One of two facing fingers that pick up parts of up to 500 g for a small robot arm; 4,000 a year. Positions are outward from the gripping plane, sideways from the centre line, and forward from the mounting face. The finger is bolted to a sliding block by M2.5 screws that come from behind, 14.5 mm outward at ±24 mm and 10.5 mm outward at ±11.5 mm. The block has a boss 9.5 mm across at 19 mm outward on the centre line, and a pip of 2.15 mm at 23 mm outward and 15 mm sideways, both 1.3 mm high. A rubber pad of 13.6 × 37 × 1.5 mm has its face in the gripping plane and its middle 43.8 mm forward. The two gripping planes close to 17 mm. The pad presses with 20 N in normal work and up to 130 N if the drive stalls. Light fingers leave more for the payload.

The finger is a cantilever loaded 44 mm from its mounting, and it should be light, so it is a ribbed moulding in PA6-GF30.

Two spines run from root to tip and do the bending work. They are deepest at the base and taper toward the pad. At the knee, 23 mm forward, they are about 17 mm deep and 1.25 mm thick on average. There a stall gives 130 × 20.8 × 6 / (2 × 1.25 × 17.3²) = 22 MPa. Cross ribs and a rim tie the spines together.

The web steps forward to seat the pad 1.5 mm behind the gripping plane. Beyond the knee the rim stays 0.5 mm behind that plane, so the rubber meets the part first. The base is 3 mm thick and reaches 8.3 mm inward, just short of the other finger when closed.

Holes for boss and pip locate the finger, and the screws only clamp. The outer nuts sit in pockets and the inner ones between low ribs, so none needs a spanner. The mould opens across the web, and slides form the mounting face and the pockets.

The model, in build123d:

```python
"""Finger. x runs outward from the gripping plane, y sideways from the centre line, and z forward, with the mounting face at z = 80."""

from build123d import *

OPENING_MIN = 20
OPENING_SHUT = OPENING_MIN - 3  # the empty jaws close this far, so that play and spring are taken up on the narrowest part
M2_CLEAR = 2.2
M25_CLEAR = 2.7
M25_NUT_H = 2
M25_NUT_POCKET = 5.1
PIP_H = 1.3
DRAFT, LEAD_IN = 0.6, 0.3
SEAT_PLAY = 0.1
JAW_IN, JAW_OUT, JAW_HALF, JAW_CORNER, JAW_FACE = 0.2 - OPENING_SHUT / 2, 27.5, 28.5, 7.5, 80
PIVOT_X, JAW_SCREWS = 19, [(x, s * y) for x, y in ((14.5, 24), (10.5, 11.5)) for s in (-1, 1)]
PIVOT_BOSS_D = 9.5
JAW_PIP = (23, 15)
FINGER_BASE, FINGER_TIP, FINGER_ROOT_HALF, FINGER_TIP_HALF, FINGER_TIP_R, FINGER_WALL = 3, 144.5, 18, 12.2, 3, 1.6
FINGER_ROOT = JAW_FACE + FINGER_BASE
FINGER_RIM, FINGER_BACK, FINGER_KNEE, FINGER_PARTING, FINGER_WEB = 0.5, 8.3, 103, 3.1, (3, 4.6)
SPINE_Y, SPINE_T, SPINE_LINE = 7.7, 1.4, [(25.5, FINGER_ROOT), (11.4, 119.5), (FINGER_BACK, 131.5)]
RIB_ZS, RIB_T, RIB_SCOOP, RING_D, RING_BORE = (95.5, 107.5, 119.5, 131.5), 1.2, 3, 5.6, 3.2
SLOT_X, SLOT_Y, SLOT_W, SLOT_L = 4.5, 22.9, 3, 8.6
FINGER_NUT_SEAT, NUT_RIB_END = JAW_FACE + 1.5, 13
PAD_T = 1.5
PAD_L = 37
PAD_Z = 123.8


def outline(plane, points):
    with BuildSketch(plane) as sketch:
        twice_area = sum(a[0] * b[1] - a[1] * b[0] for a, b in zip(points, points[1:] + points[:1]))
        Polygon(*(points if twice_area > 0 else points[::-1]), align=None)
    return sketch.sketch


def symmetric(plane, half):
    return outline(plane, half + [(-u, v) for u, v in reversed(half)])


def panel(plane, u0, u1, v0, v1):
    return outline(plane, [(u0, v0), (u1, v0), (u1, v1), (u0, v1)])


def jaw_outline(plane):
    half = [(JAW_IN, JAW_HALF + 1), (JAW_OUT - JAW_CORNER - 1, JAW_HALF + 1), (JAW_OUT, JAW_HALF - JAW_CORNER)]
    return outline(plane, half + [(x, -y) for x, y in reversed(half)])


def finger_plan(plane, inset):
    with BuildSketch(plane) as plan:
        root, tip = FINGER_ROOT_HALF - inset, FINGER_TIP_HALF - inset
        Polygon((-root, FINGER_ROOT - 1), (root, FINGER_ROOT - 1), (tip, FINGER_TIP - inset), (-tip, FINGER_TIP - inset), align=None)
        fillet(plan.vertices().group_by(Axis.Y)[-1], FINGER_TIP_R - inset)
    return plan.sketch


def finger_side(back):
    """The finger from above: the gripping side flares at the root, and back gives the outer side."""
    return outline(Plane.XZ, [(JAW_IN, JAW_FACE), (JAW_IN, FINGER_ROOT), (FINGER_RIM, FINGER_KNEE), (FINGER_RIM, FINGER_TIP), (FINGER_BACK, FINGER_TIP), *back[::-1], (back[0][0], JAW_FACE)])


def spine_height(z):
    for (x0, z0), (x1, z1) in zip(SPINE_LINE, SPINE_LINE[1:]):
        if z <= z1:
            return x0 + (x1 - x0) * (z - z0) / (z1 - z0)
    return FINGER_BACK


def finger_base_holes():
    with BuildPart() as holes:
        with BuildSketch(Plane.XY.offset(JAW_FACE)):
            with Locations(*JAW_SCREWS):
                Circle(M25_CLEAR / 2)
            with Locations((PIVOT_X, 0)):
                Circle((PIVOT_BOSS_D + SEAT_PLAY) / 2)
            with Locations((SLOT_X, -SLOT_Y), (SLOT_X, SLOT_Y)):
                SlotOverall(SLOT_L, SLOT_W, rotation=90)
        extrude(amount=FINGER_BASE + 0.3)
        with Locations((*JAW_PIP, JAW_FACE)):
            Cylinder(M2_CLEAR / 2, PIP_H + LEAD_IN, align=(Align.CENTER, Align.CENTER, Align.MIN))
    return holes.part


def finger_nut_pockets():
    """The two outer nuts are sunk in the base."""
    with BuildPart() as pockets:
        with BuildSketch(Plane.XY.offset(FINGER_NUT_SEAT)):
            with Locations(*JAW_SCREWS[:2]):
                RegularPolygon(M25_NUT_POCKET / 2, 6, major_radius=False)
        extrude(amount=M25_NUT_H)
    return pockets.part


parting, reach, seat = Plane.YZ.offset(FINGER_PARTING), JAW_OUT - FINGER_PARTING, PAD_Z - PAD_L / 2 - 1
with BuildPart() as finger:
    extrude(panel(parting, -JAW_HALF, JAW_HALF, JAW_FACE - 1, FINGER_ROOT), reach, both=True, taper=DRAFT)
    extrude(jaw_outline(Plane.XY.offset(JAW_FACE)), FINGER_BASE, mode=Mode.INTERSECT)
    # The tapered rim
    with BuildPart():
        extrude(finger_plan(parting, 0) - finger_plan(parting, FINGER_WALL), FINGER_PARTING - JAW_IN, both=True, taper=DRAFT)
        extrude(finger_side([(FINGER_BACK, FINGER_ROOT)]), JAW_HALF, both=True, mode=Mode.INTERSECT)
    # Two spines run from root to tip
    with BuildPart():
        for y in (-SPINE_Y, SPINE_Y):
            extrude(panel(parting, y - SPINE_T / 2, y + SPINE_T / 2, FINGER_ROOT - 1, FINGER_TIP - 0.5), reach, both=True, taper=DRAFT)
        extrude(finger_side(SPINE_LINE), JAW_HALF, both=True, mode=Mode.INTERSECT)
    # The web steps forward between the spines to carry the pad
    extrude(finger_plan(Plane.YZ.offset(FINGER_WEB[0]), FINGER_WALL / 2), FINGER_WEB[1] - FINGER_WEB[0])
    extrude(panel(Plane.YZ.offset(PAD_T), -SPINE_Y, SPINE_Y, seat, FINGER_TIP - 1), FINGER_WEB[0] - PAD_T)
    floor = FINGER_PARTING + 0.1
    extrude(panel(Plane.YZ.offset(floor), SPINE_T / 2 - SPINE_Y, SPINE_Y - SPINE_T / 2, seat + FINGER_WALL, FINGER_TIP - FINGER_WALL), FINGER_WEB[1] - floor, mode=Mode.SUBTRACT)
    # On the gripping side, a rib with a V notch ties the spines at their knee
    with BuildPart():
        extrude(panel(parting, -SPINE_Y, SPINE_Y, FINGER_KNEE - RIB_T, FINGER_KNEE), FINGER_RIM - FINGER_PARTING, taper=DRAFT)
        extrude(symmetric(Plane.YX.offset(-FINGER_KNEE), [(0.5, FINGER_WEB[0] - 0.5), (SPINE_Y - SPINE_T, FINGER_RIM)]), RIB_T, mode=Mode.SUBTRACT)
    # Cross ribs; the two tall ones are scooped between the spines
    for z in RIB_ZS:
        edge = FINGER_ROOT_HALF + (FINGER_TIP_HALF - FINGER_ROOT_HALF) * (z - FINGER_ROOT) / (FINGER_TIP - FINGER_ROOT) - 1
        crest = spine_height(z) - 0.4
        with BuildPart():
            extrude(panel(parting, -edge, edge, z - RIB_T / 2, z + RIB_T / 2), crest - FINGER_PARTING, taper=DRAFT)
            with BuildSketch(Plane.XY.offset(z)):
                add(outline(Plane.XY, [(0, -edge), (FINGER_BACK - 0.5, -edge), (crest, -SPINE_Y), (crest, SPINE_Y), (FINGER_BACK - 0.5, edge), (0, edge)]))
                if z in RIB_ZS[:2]:
                    with Locations((crest + RIB_SCOOP, 0)):
                        Circle(2 * RIB_SCOOP, mode=Mode.SUBTRACT)
            extrude(amount=RIB_T, both=True, mode=Mode.INTERSECT)
    # A ring near the tip, on a short middle rib
    extrude(panel(parting, -RIB_T / 2, RIB_T / 2, RIB_ZS[2], FINGER_TIP - 0.5), FINGER_BACK - 1 - FINGER_PARTING, taper=DRAFT)
    with BuildSketch(parting):
        with Locations((0, RIB_ZS[3])):
            Circle(RING_D / 2)
    extrude(amount=FINGER_BACK - FINGER_PARTING, taper=DRAFT)
    with BuildSketch(Plane.YZ.offset(FINGER_BACK)):
        with Locations((0, RIB_ZS[3])):
            Circle(RING_BORE / 2)
    extrude(amount=floor - FINGER_BACK, taper=DRAFT, mode=Mode.SUBTRACT)
    # A low rib on each side of the two inner nuts keeps them from turning
    with BuildSketch(parting):
        with Locations(*[(y, FINGER_ROOT) for _, y in JAW_SCREWS[2:]]), GridLocations(M25_NUT_POCKET + RIB_T, 1, 2, 1):
            Rectangle(RIB_T, 2 * M25_NUT_H)
    extrude(amount=NUT_RIB_END - FINGER_PARTING, taper=DRAFT)
    add([finger_base_holes(), finger_nut_pockets()], mode=Mode.SUBTRACT)

result = finger.part
```
